Four lines of 8 mm outside diameter, for a 7 MPa jet, cleaner, water and nitrogen, run from a chamber's wall to the nozzles on an arm that swings 75 degrees over a spinning wafer, and something must hold them in order on the arm. It sits 100 mm from the arm's pivot, where the arm is 16 mm wide and has an upright M4 thread 11 mm deep in its top. Above that top face, the lines leave the wall in a bundle centred at 12 mm, two at 6.3 and two at 17.7 mm, and the chamber's lid is at 79 mm; further out they end in elbows 13 and 31 mm to each side of the arm's middle. Cleaner and water at 60 °C splash it, nothing may flake off onto the wafer, and 24 a year are enough.

A small block with four holes does this, milled from PEEK, which stands hot cleaner and doesn't scratch the lines.

The holes lie 12 mm above the arm, level with the middle of the lines' outlet in the wall. Each line therefore rises or falls by only 5.7 mm on its way to the block, and the swing bends it almost only sideways. They are closed holes, so no line can jump out; each is threaded through before its end is connected. At 8.2 mm they leave 0.1 mm all round, which guides a line without pinching it. The lines rub on the holes' mouths at every swing, and sharp edges there could shave off flakes. Both mouths of each hole therefore have a smooth radius of 1 mm, which still leaves 1.8 mm of flat face between neighbours.

Two holes lie on each side of the middle, at 10 and 22 mm, so the lines already spread toward their elbows. That leaves 3.8 mm between neighbours and 3.65 beside the hole for the single M4 screw, which goes down through the middle into the arm. The block comes out 60 mm wide, 21 high and 12 thick, far below the lid.

The part in build123d (millimetres):

```python
"""Hose comb."""

from build123d import *

def both(half, about=0):
    """The two places that lie half to each side."""
    return (about - half, about + half)


def grid(us, vs):
    return [(u, v) for u in us for v in vs]


def shifted(points, du=0, dv=0):
    return [(u + du, v + dv) for u, v in points]


CLEAR = {3: 3.4, 4: 4.5, 5: 5.5, 6: 6.6, 8: 9, 10: 11, 12: 13.5, 16: 18}
COMB_H = 21
COMB_HOLES = grid((-22, -10, 10, 22), [12])
CENTRE = [(0, 0)]


def raised(sketch, span, axis="Z", mode=Mode.ADD):
    low, high = sorted(span)
    plane = {"X": Plane.YZ.offset(low), "Y": Plane.XZ.offset(-high), "Z": Plane.XY.offset(low)}[axis]
    extrude(plane * sketch, high - low, dir=plane.z_dir, mode=mode)


def block(u, v, span, axis="Z", r=0, at=CENTRE, mode=Mode.ADD):
    with BuildSketch(mode=Mode.PRIVATE) as outline:
        with Locations(*shifted(at, sum(u) / 2, sum(v) / 2)):
            if r:
                RectangleRounded(abs(u[1] - u[0]), abs(v[1] - v[0]), r)
            else:
                Rectangle(abs(u[1] - u[0]), abs(v[1] - v[0]))
    raised(outline.sketch, span, axis, mode)


def boss(d, span, at=CENTRE, axis="Z", mode=Mode.ADD):
    with BuildSketch(mode=Mode.PRIVATE) as outline:
        with Locations(*at):
            Circle(d / 2)
    raised(outline.sketch, span, axis, mode)


def holes(d, span, at=CENTRE, axis="Z"):
    boss(d, span, at, axis, Mode.SUBTRACT)


PIECES = {}
PEEK = ("PEEK", "#b9a582 plastic")


def listed(maker, entry, name=None):
    maker.piece = name or maker.__name__.removeprefix("make_").replace("_", " ").capitalize()
    PIECES[maker.piece] = entry
    return maker


def made(stock, **more):
    return lambda maker: listed(maker, {"folder": maker.__name__.removeprefix("make_"), "material": stock[0], "finish": stock[1], **more})


@made(PEEK)
def make_hose_comb():
    """Holds the four hoses on the arm."""
    with BuildPart() as comb:
        block(both(30), (0, COMB_H), both(6), "X", r=3)
        holes(8.2, both(6), COMB_HOLES, "X")
        fillet(comb.edges().filter_by(GeomType.CIRCLE).group_by(SortBy.RADIUS)[-1], 1)  # the holes' mouths, smooth, so that they shave nothing off the hoses
        holes(CLEAR[4], (0, COMB_H))
    return comb.part


result = make_hose_comb()
```
